The whole of a robot's turning head, about 1 kg, hangs together on this part. Datum: neck axis at the head's underside, x left, y back, z up. The neck ends there in a face 56 mm across, with a spigot of 36 × 3 mm and M4 threads on a 46 mm circle at 45, 135, 235 and 305 degrees from x towards y. The shell above has a recess of 156.6 × 128.6 × 4 mm, centred at y −15, with M3 threads at (±68, −69) and (±68, 39); whatever stands higher must pass within x ±62. Two lamp boards, 34 × 40 mm with M3 holes 26 mm apart, need their backs at y −63, centred at x ±42, z 114, with plugs behind, 13 mm below centre. A sensor lead runs forward at x 0, z 65. An amplifier board, 44 × 20 mm with holes 38 mm apart, needs a place. Indoors; three a year.

One print does three jobs: lid, neck joint and lamp stand. The lid is a 4 mm plate, flush in the shell's recess, with a 36.3 mm hole that centres on the neck's spigot. Four 4.5 mm holes take the neck's screws. The shell's holes are 4 mm for M3, to allow for error between two large prints.

The lamp stand is a 4 mm upright wall, 80 mm wide at its foot and 120 mm at the top, so it passes the shell's corners with 2 mm to spare. Two gussets, reaching 20 mm back, keep it from swaying as the head turns. Bosses with M3 inserts hold the boards; two cut-outs free their plugs, and an upright slot lets the sensor's lead through.

The amplifier sits on 6 mm standoffs between the gussets. A 7 mm hole lies ahead of the neck. PETG is printed with the outer face down, so that the visible side is flat for painting.

CAD program (CadQuery, mm):

```python
"""Head floor. Closes the head from below, and carries the eye boards and the amplifier."""

import math
import cadquery as cq

LIP_PLAY = 0.3
EYE_Z = 114
EYE_X = 42
FLOOR_Y = -15
FLOOR_SIZE = (156, 128)
FLOOR_T = 4
FLOOR_SCREWS = (136, 108)
EYE_BOARD_Y = -63
EYE_SCREW_PITCH = 26
EYE_PLUG_Y = -13
AMPLIFIER, AMPLIFIER_AT = (44, 20), (0, -39)
VENT_Y, VENT_D = -35, 7  # in the head's underside, just ahead of the neck
NECK_PILOT = (36, 3)
NECK_PCD = 46
NECK_ANGLES = (45, 135, 235, 305)
STANDOFF = 6
SIDES = (1, -1)
NECK_HOLES = [(NECK_PCD / 2 * math.cos(math.radians(a)), NECK_PCD / 2 * math.sin(math.radians(a))) for a in NECK_ANGLES]


def corners(size, centre=(0, 0)):
    return sorted({(centre[0] + a * size[0] / 2, centre[1] + b * size[1] / 2) for a in SIDES for b in SIDES})


EYE_SCREWS = [(eye * EYE_X + s * EYE_SCREW_PITCH / 2, EYE_Z) for eye in SIDES for s in SIDES]
AMPLIFIER_HOLES = corners((AMPLIFIER[0] - 6, 0), AMPLIFIER_AT)
INSERT_HOLE = {3: (4, 6.5), 4: (5, 8.5)}  # plain heat-set inserts: diameter, depth
CLEAR = {3: 3.4, 4: 4.5, 5: 5.5, 6: 6.6}
WIDE = {3: 4, 4: 5, 5: 6}  # where the screws lie far apart in a print

stand_y, stand_w = EYE_BOARD_Y + 4, 2 * EYE_X + EYE_SCREW_PITCH + 10

floor = (
    cq.Workplane("XY")
    .center(0, FLOOR_Y)
    .rect(*FLOOR_SIZE)
    .extrude(FLOOR_T)
    .edges("|Z")
    .fillet(10)
    .faces(">Z")
    .workplane(origin=(0, 0, 0))
    .pushPoints([(0, 0)])
    .hole(NECK_PILOT[0] + LIP_PLAY)
    .pushPoints([(0, VENT_Y)])
    .hole(VENT_D)
    .pushPoints(NECK_HOLES)
    .hole(CLEAR[4])
    .pushPoints(corners(FLOOR_SCREWS, (0, FLOOR_Y)))
    .hole(WIDE[3])
)

# stand of the eye boards
stand = (
    cq.Workplane("XZ", origin=(0, stand_y, 0))
    .polyline([
        (-40, FLOOR_T),
        (40, FLOOR_T),
        (stand_w / 2, EYE_Z - 30),
        (stand_w / 2, EYE_Z + 6),
        (-stand_w / 2, EYE_Z + 6),
        (-stand_w / 2, EYE_Z - 30),
    ])
    .close()
    .pushPoints([(0, EYE_Z / 2)])
    .slot2D(64, 36, 90)
    .extrude(-4)
)
plug_windows = (
    cq.Workplane("XZ", origin=(0, stand_y, 0))
    .pushPoints(corners((2 * EYE_X, 0), (0, EYE_Z + EYE_PLUG_Y - 2)))
    .rect(28, 16)
    .extrude(-4)
    .edges("|Y")
    .fillet(3)
)
floor = floor.union(stand.cut(plug_windows))

for side in SIDES:
    rib = (
        cq.Workplane("YZ", origin=(side * 32, 0, 0))
        .polyline([(stand_y + 4, FLOOR_T), (stand_y + 24, FLOOR_T), (stand_y + 4, EYE_Z - 34)])
        .close()
        .extrude(1.5, both=True)
    )
    floor = floor.union(rib)

eye_plane = cq.Workplane("XZ", origin=(0, EYE_BOARD_Y, 0))
floor = (
    floor.union(eye_plane.pushPoints(EYE_SCREWS).circle(4).extrude(-6))
    .copyWorkplane(eye_plane)
    .pushPoints(EYE_SCREWS)
    .hole(*INSERT_HOLE[3])
)

standoffs = cq.Workplane("XY", origin=(0, 0, FLOOR_T)).pushPoints(AMPLIFIER_HOLES).circle(4).extrude(STANDOFF)
floor = (
    floor.union(standoffs)
    .copyWorkplane(cq.Workplane("XY", origin=(0, 0, FLOOR_T + STANDOFF)))
    .pushPoints(AMPLIFIER_HOLES)
    .hole(*INSERT_HOLE[3])
)

result = floor
```
